- Keeps a compass card on the magnetic meridian, within half a degree.
- Horizontal field 19 microtesla. The jewel bearing resists with an estimated 9 nN m.
- Datum: the card's axis and its underside, against which this piece lies.
- A bearing cap passes through the centre with a 4 mm seat and supports it from below with a 5.4 mm flange.
- A 1.98 mm dowel, 23.5 mm from the axis, fixes its direction to the scale; this is the south end.
- Room: 29 mm radius, and 1.5 mm below the card.
- Its weight rests on the jewel, so it should be light. The air may be damp.
- 300 a year.

To return within half a degree, the magnet needs 9 nN m / (19 µT x sin 0.5°) = 0.054 A m². I aim for 0.08, which would bring the error to 0.34 degrees. The value must be measured on the first pieces.

Hard spring steel strip, 0.8 mm thick, is laser-cut, drilled and reamed at the dowel, painted against rust and magnetised lengthwise. The dowel hole is plugged during painting, because paint would fill the dowel's 0.02 mm of play. It needs no hardening afterwards. The piece is 54 mm long and weighs about 2.2 g.

The middle half is 8 mm wide, which leaves about 2 mm on each side of the 4.1 mm centre hole. Toward the ends it tapers to 3 mm, because weight far from the axis makes the card swing longer. At the 2 mm dowel hole it is still 4.3 mm wide, with 1.15 mm of steel on each side.

CAD program (CadQuery, mm):

```python
"""Needle. Magnetised along its length, south at +x. Its upper face, z = 0.8, lies against the card."""

import cadquery as cq

SEAT_HOLE = 4.1
NEEDLE_T = 0.8
NEEDLE_L = 54
NEEDLE_W = 8
NEEDLE_END = 3
DIP_R = 23.5
DIP_HOLE = 2


def mirrored(points):
    return points + [(x, -y) for x, y in reversed(points) if y]


half = [(NEEDLE_L / 2, NEEDLE_END / 2), (NEEDLE_L / 4, NEEDLE_W / 2), (-NEEDLE_L / 4, NEEDLE_W / 2), (-NEEDLE_L / 2, NEEDLE_END / 2)]
needle = (
    cq.Workplane("XY")
    .polyline(mirrored(half))
    .close()
    .moveTo(0, 0)
    .circle(SEAT_HOLE / 2)
    .moveTo(DIP_R, 0)
    .circle(DIP_HOLE / 2)
    .extrude(NEEDLE_T)
)

result = needle
```
